A flat hatch closes the rear of a robot's hull, which is hosed down daily. This part seals the joint.

Datum: centre of the hatch, x forward.
- Hatch: 344 long (x), 384 wide, 3 mm aluminium.
- Seat below: side flanges reaching in to y = ±168; cross sills whose inner edges lie at x = -139 and x = 154.
- Twelve M5 screws: at x = -154, -27, 68 and 163 with y = ±178, and at x = -154 and 163 with y = ±60.
- Each screw clamps a steel spacer, 10 across and 2 high, which sets the gap between hatch and seat.
- The hatch comes off for service and must bring the seal with it.
- Splash and hose water, cement slurry; IP55.
- 100 a year.

The spacers fix the gap at 2 mm, so the seal only has to be thicker than that and soft. Closed-cell foam 3 mm thick is squeezed by a third all round and takes up no water through its cut edges. An adhesive face holds it to the hatch when that is lifted.

The outline follows the hatch, 344 x 384. The opening, 293 x 336, follows the edges of flanges and sills, so no foam hangs over the opening. The band is 24 wide along the sides, 33 at the rear and 18 at the front.

Holes of 10.2 clear the 10 mm spacers. At the front sill that leaves 3.9 mm of foam on each side of a hole, the narrowest place. It is cut by laser in one piece, with no corner joints to leak and no cutting die to buy for 100 a year.

The model, in CadQuery:

```python
"""Hatch gasket. The origin lies level with its underside, 373 ahead of the hatch's centre."""

import cadquery as cq

SIDES = (-1, 1)  # right, left
FOAM = 3
HULL_Y = 193
HULL_T = 3
HULL_X = 542
HULL_FLANGE = 25
DECK_X0 = -200
SILL = 30
SILL_X = (SILL / 2 - HULL_X, DECK_X0 - 4)
HATCH_X, HATCH_Y = (SILL_X[0], -400, -305, -210), (178, 60)  # its screws along the hull's flanges and across the sills
FLANGE_SCREWS = [(x, s * HATCH_Y[0]) for x in HATCH_X for s in SIDES]
SILL_SCREWS = [[(x, s * HATCH_Y[1]) for s in SIDES] for x in (HATCH_X[0], HATCH_X[-1])]
HATCH_SCREWS = FLANGE_SCREWS + SILL_SCREWS[0] + SILL_SCREWS[1]


def rounded_plate(x, length, width):
    return (
        cq.Workplane("XY", origin=(x, 0, 0))
        .rect(length, width)
        .extrude(FOAM)
        .edges("|Z")
        .fillet(4)
    )


def make_hatch_gasket():
    x0 = -HULL_X - HULL_T
    outline = rounded_plate((x0 + DECK_X0 - 1) / 2, DECK_X0 - 1 - x0, 2 * HULL_Y - 2)
    opening = rounded_plate(sum(SILL_X) / 2, SILL_X[1] - SILL_X[0] - SILL, 2 * (HULL_Y - HULL_FLANGE))
    holes = cq.Workplane("XY").pushPoints(HATCH_SCREWS).circle(10.2 / 2).extrude(FOAM)
    return outline.cut(opening).cut(holes)


result = make_hatch_gasket()
```
